Design the piece that ties a motor's hollow shaft to the sliding friction disc of its holding brake.

Distances run rearward from a 30 mm shoulder on the shaft:
- Shaft seat: 27.045 h5, from 0 to 8 mm; steel, with a 20 mm bore. Nothing may be cut into it.
- Disc: its hole runs from 4.3 to 8.8 mm and is a 30.2 mm square with corners cut on a 33.6 mm circle. It must slide freely.
- The brake's armature starts at 9.2 mm and must not be touched; parts stack up to ±0.4 mm.
- The stator's end insulators reach back to 1.5 mm, round a 34 mm bore, and must not be touched either.
- Torque up to 2.8 N·m, both ways.
- The disc is slid on blind, from the rear.

One a motor, 3,000 a year.

With no key or cross hole allowed in the shaft, the hub is pressed on. An H6 bore of 27 mm gives at least 0.023 mm of interference, about 17 MPa. Over 7.2 mm of contact that holds 17 × π × 27 × 7.2 × 0.1 × 13.5 = 14 N·m, five times the brake's torque.

The square is 30 mm across flats, 0.1 mm free on each side, and leaves only 1.5 mm of wall over the bore. The tightest fit stresses that wall to roughly 290 MPa, which rules out mild steel; C45 is used.

The hub is turned from bar to 33.2 mm, which clears the stator's insulators by 0.4 mm all round, and the square milled on its rear 5 mm. The front 3 mm stays round as a collar, 1.3 mm clear of the disc. At 8 mm long, the hub ends 1.2 mm short of the armature. A 0.7 mm chamfer round the square leads the disc on.

The model, in build123d:

```python
"""Brake hub."""

from build123d import *

LEAD_IN = 0.4
BRAKE_HUB_D, BRAKE_HUB_FLATS, BRAKE_HUB_BORE, BRAKE_HUB_H, BRAKE_HUB_COLLAR = 33.2, 30, 27, 8, 3
SQUARE_LEAD_IN = 0.7  # on the hub's square and in the disc's


def ring_section(bore, outer, height, chamfer_size=0.0, z=0.0):
    with BuildSketch(Plane.XZ, mode=Mode.PRIVATE) as section:
        with Locations(((bore + outer) / 4, z + height / 2)):
            Rectangle((outer - bore) / 2, height)
        if chamfer_size:
            chamfer(section.vertices(), chamfer_size)
    return section.sketch


with BuildPart() as hub:
    revolve(ring_section(BRAKE_HUB_BORE, BRAKE_HUB_D, BRAKE_HUB_H), Axis.Z)
    with BuildSketch(Plane.XY.offset(BRAKE_HUB_COLLAR)):  # the square that drives the disc
        Circle(BRAKE_HUB_D)
        Rectangle(BRAKE_HUB_FLATS, BRAKE_HUB_FLATS, mode=Mode.SUBTRACT)
    extrude(amount=BRAKE_HUB_H, mode=Mode.SUBTRACT)
    chamfer(hub.faces().sort_by(Axis.Z)[-1].outer_wire().edges(), SQUARE_LEAD_IN)
    chamfer(hub.faces().sort_by(Axis.Z)[-1].inner_wires()[0].edges() + hub.faces().sort_by(Axis.Z)[0].edges(), LEAD_IN)

result = hub.part
```
